When a drone's battery is unlatched, a spring-driven plunger pushes it off its contacts. Datum: the face on which the spring bears with the battery home; z toward the battery, mm.
- Bore 5.6, closed toward the battery by a lip from z 28 to 32 with a 4.4 hole.
- The battery's key waits at z 34.
- Spring: 5.2 outside, 3.6 inside, 74 long when free, fitted at 45, 1.1 N/mm. Its far end rests on a cross pin at z −45.
- Stroke 24, ended by the lip.
- Pushed in too far, the plunger must stop after 1 mm.
- It goes in from the pin's end.
- Rain and grit; 150 a year.

One stepped rod does it, printed lying down in PA12, which slides in its bore without grease.

The head is 5.1 mm across and 4 mm long. It takes the spring on one side and meets the lip after 24 mm on the other. From there a 3.8 mm rod reaches the key at 34 mm. The fitted spring pushes with (74 − 45) × 1.1 = 32 N; a nylon rod of that length buckles at roughly 150 N.

Behind the head a 3.1 mm tail runs inside the spring, with 0.25 mm all round, and keeps the long thin coil straight. It is 44 mm long, so it meets the cross pin after 1 mm of overtravel and spares the spring. At the end of the stroke 5.5 N is left. Both ends are chamfered to enter easily.

CAD program (FreeCAD, mm):

```python
"""Ejector. It pushes the battery against the latch, or else off its contacts and 15 mm out of the mouth. The spring bears at z = 0, round its tail."""

import FreeCAD as App
import Part
from FreeCAD import Vector

LEAD_IN = 0.4
BAY_END = 66
OVERTRAVEL = 1
EJECTOR_BORE = 5.6
EJECTOR_ROD = 3.8
EJECTOR_HEAD = 4
EJECTOR_LIP = 4
EJECTOR_STROKE = 24
SPRING_D = 5.2
SPRING_WIRE = 0.8
SPRING_FITTED = 45
SPRING_SEAT = BAY_END - 5.5
SPRING_END = SPRING_SEAT - SPRING_FITTED
EJECTOR_STOP = SPRING_END - EJECTOR_HEAD - EJECTOR_STROKE
KEY_FRONT = EJECTOR_STOP - EJECTOR_LIP - 2 * OVERTRAVEL

top = SPRING_END - KEY_FRONT
bottom = OVERTRAVEL - SPRING_FITTED

head = Part.makeCylinder(EJECTOR_BORE / 2 - 0.25, EJECTOR_HEAD)
rod = Part.makeCylinder(EJECTOR_ROD / 2, top)
tail = Part.makeCylinder(SPRING_D / 2 - SPRING_WIRE - 0.25, -bottom, Vector(0, 0, bottom))
ejector = head.multiFuse([rod, tail]).removeSplitter()

ends = [e for e in ejector.Edges
        if min(abs(e.CenterOfMass.z - top), abs(e.CenterOfMass.z - bottom)) < 0.001]
ejector = ejector.makeChamfer(LEAD_IN, ends)

result = ejector
Part.show(result)
```
